Sensors, vents, drains and relief valves screw into the coolant and water pipes of a cooling unit. Each needs a threaded seat on the pipe.
- Pipe: 316 stainless, 152.4 mm outside, 2.8 mm wall. The seat stands square to it, at any angle round it.
- Thread: Rp 1/2 female. The fittings' nipples enter 12 mm, and some carry a 12 mm probe that reaches into the flow.
- 10 bar working, 15 bar test.
- The joint to the pipe is permanent and must not leave a crevice open to the coolant.
- Thirteen in each unit, 2,600 a year. Three of them sit 450, 600 and 950 mm along a pipe 2.2 m long, the others within 250 mm of a pipe's end.

The pipe's wall is far too thin for the thread, so I turn a boss from 31.75 mm 316 bar and weld it on. That diameter leaves 5.4 mm of metal round the thread.

A 24.8 mm spigot locates it in a 25 mm hole. Its length follows from the pipe's curve. Measured from the crown, the inner wall at the spigot's sides lies 3.85 mm down. A spigot that reaches 4 mm down therefore passes through the wall all round.

A shoulder resting on the crown would hide the joint from outside, and leave it to be welded from inside the pipe. A hand torch does not reach the three bosses in the long pipe, up to 950 mm deep in a 147 mm bore, so they would keep a crevice open to the coolant. I therefore carry the spigot on upward as a neck, and start the full diameter 10 mm above the crown. The joint then lies open to the torch, and is TIG-welded from outside through the full 2.8 mm wall, with the pipe purged with argon, at any place along it. The neck's own wall is 3.1 mm, close to the pipe's. A borescope shows whether the root is fused all round.

The price is a gauge: a 10 mm fork, slid in across the pipe, stands on the crown before and behind the neck and carries the shoulder at its height. The boss can still lean 4° across the pipe, so the welder holds it to a square until it is tacked.

The boss stands 32 mm above the crown. The thread takes the outer 18, which is more than the nipple needs, and ends 14 mm above the crown, clear of the neck and away from the weld's heat. Below it an 18.65 mm bore lets the probes through. At these numbers it suits a bar lathe: turned, tapped in a jig, and passivated after welding.

The part in FreeCAD (millimetres):

```python
"""Boss."""

import FreeCAD as App
import Part
from FreeCAD import Vector

R_HALF = 20.96
BOSS, BOSS_D, BOSS_SPIGOT, BOSS_THREAD, BOSS_BORE, BOSS_HOLE = 32, 31.75, 4, 18, 18.65, 25
BOSS_NECK = 10  # from the pipe's crown to the shoulder, so that a torch reaches the joint from outside

spigot, root = BOSS_HOLE / 2 - 0.1, BOSS - BOSS_THREAD

neck = Part.makeCylinder(spigot, BOSS_SPIGOT + BOSS_NECK, Vector(0, 0, -BOSS_SPIGOT))
head = Part.makeCylinder(BOSS_D / 2, BOSS - BOSS_NECK, Vector(0, 0, BOSS_NECK))
bore = Part.makeCylinder(BOSS_BORE / 2, BOSS_SPIGOT + BOSS, Vector(0, 0, -BOSS_SPIGOT))
thread = Part.makeCylinder(R_HALF / 2, BOSS_THREAD, Vector(0, 0, root))

result = neck.fuse(head).cut(bore).cut(thread)
Part.show(result)
```
